- What it does: four of these hold the upper half of a robot above its base, and leave a gap through which a laser scanner looks out.
- Below it lies a 5 mm plate with a 9 mm hole on the post's axis. Above it lies a 6 mm plate with a countersunk hole for M8. The plates' facing sides are 38 mm apart.
- Behind each rear post stands a 25 mm pipe, its axis 34 mm behind the post's.
- The slimmer the post, the more the scanner sees.
- Load: when people lift the robot by its upper half, 35 kg hangs below. With a factor of three, on two posts only, that is 515 N of pull each.
- Indoors, wiped down with disinfectant.
- Quantity: 1,200 a year.

A short column with a thread in each end is what slotted construction profile offers as stock. I take the 40 × 40 section with 8 mm slots in 6063-T6. Its core bore of 6.8 mm is already the tapping size for M8, so the work is a saw cut to 38 mm and two threads. The half width of 20 mm clears the pipe behind by 1.5 mm.

The threads are 17 deep from each end. An M8 × 20 screw reaches 15 mm in from below and 14 from above, so their tips stay 9 mm apart. At 515 N, the screw's 36.6 mm² sees 14 MPa, which is little. The width serves stiffness instead: the square ends stand flat on both plates and resist rocking. Powder coating covers the profile against disinfectant.

The model, in CadQuery:

```python
"""Post."""

import cadquery as cq

BASE_Z1 = 283
COVER_T = 3
COVER_SEAL_T = 1
COVER_Z = BASE_Z1 - COVER_T
TOP_FACE = COVER_Z - COVER_SEAL_T
POST = 40
POST_SLOT = ((4, 20), (4, 16.5), (8, 16.5), (8, 11), (4.5, 7.5))  # half of a slot 8, 40 series
POST_CORE, POST_VOID = 6.8, 14  # core and corner bores of the stock profile; the core is tapped M8
DECK_Z = 317
POST_THREAD = 17


def is_corner(edge):
    """True for an upright edge at an outer corner of the post."""
    c = edge.Center()
    return min(abs(c.x), abs(c.y)) > POST / 2 - 0.1


def post_stock(length):
    """Stock slotted profile, 40 x 40, slot 8."""
    side = [(POST / 2, POST / 2)] + list(POST_SLOT) + [(-x, y) for x, y in POST_SLOT[::-1]]
    corners = [(x * c - y * s, x * s + y * c) for c, s in ((1, 0), (0, 1), (-1, 0), (0, -1)) for x, y in side]
    return (
        cq.Workplane("XY")
        .polyline(corners)
        .close()
        .extrude(length)
        .edges("|Z")
        .filter(lambda e: not is_corner(e))
        .fillet(0.5)
        .edges("|Z")
        .filter(is_corner)
        .fillet(2)
        .faces(">Z")
        .workplane()
        .hole(POST_CORE)
        .faces(">Z")
        .workplane()
        .rarray(2 * POST_VOID, 2 * POST_VOID, 2, 2)
        .hole(POST_CORE)
    )


post = (
    post_stock(DECK_Z - TOP_FACE)
    .faces("<Z")
    .workplane(origin=(0, 0, 0))
    .hole(8, POST_THREAD)
    .faces(">Z")
    .workplane(origin=(0, 0, 0))
    .hole(8, POST_THREAD)
)

result = post
```
